A 100 g toy quadcopter lands on four points, one under each motor. Design what touches the ground.

- It fits a round hole of 3.2 mm in a polycarbonate cover 1.05 mm thick. The flat around the hole is about 8.5 mm across, and its edge is rounded off to a radius of 0.9 mm. The hole is 0.5 mm off the flat's centre.
- Behind the cover, the motor's end lies 6.2 mm in from the outer face, with two 0.8 mm leads across it. Nothing may press on them.
- At rest each point carries 0.25 N; a hard landing may come down on one alone.
- It must not scratch furniture or slide on a table.
- It is pushed in by hand from outside, with no tool or glue, and must stay in when the craft is dragged over carpet.
- 400,000 are needed a year.

Grip, cushioning and a push fit all ask for something soft, so the whole foot is one moulding in thermoplastic elastomer.

Outside it is a dome, 8.4 mm across and 3.8 high, which covers the hole's edge and has no corner to catch in carpet. Its flat base bears on the cover, except on the side toward which the hole is offset: there the dome's rim runs about 0.4 mm past the flat and stands about 0.1 mm clear of the rounded edge, a gap too fine for carpet yarn.

A 3.2 mm stem fills the hole. Behind it a barb of 4.6 mm overlaps the edge by 0.7 mm all round, starting 1.05 mm in, so it closes against the cover's inner face. The barb has a 0.9 mm straight land, then tapers to 2.6 mm to lead it in. It ends 3.4 mm deep, clear of the leads.

The tool parts at the dome's edge. The barb is an undercut, but the material is soft enough to strip out of plain steel.

The model, in build123d:

```python
"""Foot, drawn upside down: the dome points to +z, and z = 0 is the cover's outer face."""

from build123d import *

COVER_WALL = 1.05
FOOT_D, FOOT_H = 8.4, 3.8
STEM_D, BARB_D, BARB_LAND, STEM_L = 3.2, 4.6, 0.9, 3.4

with BuildPart() as foot:
    with BuildSketch(Plane.XZ):
        with BuildLine():
            Polyline((FOOT_D / 2, 0), (STEM_D / 2, 0), (STEM_D / 2, -COVER_WALL), (BARB_D / 2, -COVER_WALL), (BARB_D / 2, -COVER_WALL - BARB_LAND), (STEM_D / 2 - 0.3, -STEM_L), (0, -STEM_L), (0, FOOT_H))
            TangentArc((0, FOOT_H), (FOOT_D / 2, 0), tangent=(1, 0))
        make_face()
    revolve(axis=Axis.Z)

result = foot.part
```
